Roller valves on a moving carriage must switch at one place along a fixed track. Design the cam they roll on.

Datum: the first of three M6 threads in the track's inner face, spaced 260 mm toward the rear. The rollers are 14 mm across and 12 mm high, on upright axes, with their middles 22 mm above the threads. At rest their tips stand 20 mm from the track's face. The cam must press them in by 5 mm, starting 46 mm ahead of the datum. The last roller stops 543 mm behind it.

Rollers enter and leave only at the front. The fitter needs 8 mm of lengthwise adjustment either way. Wheel flanges pass close to the track's face, 14 mm below the threads. Allow 50 N per roller. One per machine, 20 a year, in a wet hall.

The rollers want an edge 25 mm from the track and 22 mm above its threads. An angle folded from 4 mm mild steel gives it: the upright leg bolts to the track, and the level flange's edge is the cam.

The ramp at the front climbs 8 mm at 30°. It starts 3 mm clear of a resting roller, so the roller meets the slope and not a corner. The rear end is square, as no roller gets there. The full-height edge runs to 557 mm behind the datum, where the corner's 3 mm radius begins. Set 8 mm forward, it still passes the last roller by 6 mm.

Three 6.6 mm slots, 16 mm between centres, give the adjustment. The upright leg ends 9 mm below the threads and so clears the wheel flanges by 5 mm.

The blank is cut by laser and folded with a 4 mm inside radius. Zinc suits the cam better than paint, which the rollers would wear off.

CAD program (CadQuery, mm):

```python
"""Striker. X runs to the rear, with the first thread at X = 510; Y is up, with the threads at Y = -16; Z is out from the track's face."""

from math import radians, tan
import cadquery as cq


def stock(kind, w, h, wall=0):
    """A stock section: w along Y, h along Z."""
    return {"type": kind, "w": w, "h": h, **({"wall": wall} if wall else {})}


CLEAR = {4: 4.5, 5: 5.5, 6: 6.6, 8: 9, 10: 11, 12: 13, 16: 18, 20: 21}
SIDE_Y = 250
BEAM_T = 6
BEAM_Y = SIDE_Y - BEAM_T
TRACK = stock("rect", 30, 16)
TRACK_Y = BEAM_Y - TRACK["h"]
STRIKER_X, STRIKER_Y, STRIKER_Z, STRIKER_T = (464, 1070), 203, 1345, 4  # the cam that the travel trips roll on
STRIKER_RAMP, STRIKER_RISE, STRIKER_BEND = 30, 8, STRIKER_T  # the bend's inside radius
STRIKER_BEND_Z = STRIKER_Z - STRIKER_T / 2 - STRIKER_BEND
STRIKER_BOLT_X, STRIKER_BOLT_Z, STRIKER_SLOT = (510, 770, 1030), 1323, 16


def striker():
    """Y is 0 where the bend starts; the flange's edge is the cam, and the slots set its ramp along the track."""
    edge = TRACK_Y - STRIKER_Y
    toe, bolts = STRIKER_X[0] - STRIKER_RISE / tan(radians(STRIKER_RAMP)), STRIKER_BOLT_Z - STRIKER_BEND_Z
    outer = STRIKER_BEND + STRIKER_T

    # the bent sheet, drawn from its end
    sheet = (
        cq.Workplane("YZ", origin=(toe, 0, 0))
        .moveTo(bolts - 9, 0)
        .lineTo(0, 0)
        .tangentArcPoint((outer, outer), relative=False)
        .lineTo(outer, edge)
        .lineTo(STRIKER_BEND, edge)
        .lineTo(STRIKER_BEND, outer)
        .tangentArcPoint((0, STRIKER_T), relative=False)
        .lineTo(bolts - 9, STRIKER_T)
        .close()
        .extrude(STRIKER_X[1] - toe)
    )
    ramp = (
        cq.Workplane("XZ")
        .polyline([(toe, edge - STRIKER_RISE), (STRIKER_X[0], edge), (toe, edge)])
        .close()
        .extrude(-outer)
    )
    slots = (
        cq.Workplane("XY")
        .pushPoints([(x, bolts) for x in STRIKER_BOLT_X])
        .slot2D(STRIKER_SLOT + CLEAR[6], CLEAR[6])
        .extrude(STRIKER_T)
    )

    # rounded corners on the web, then on the flange
    return (
        sheet.cut(ramp)
        .edges("|Z and <Y")
        .fillet(3)
        .edges("|Y")
        .filter(lambda e: e.Center().z > outer)
        .fillet(3)
        .cut(slots)
    )


result = striker()
```
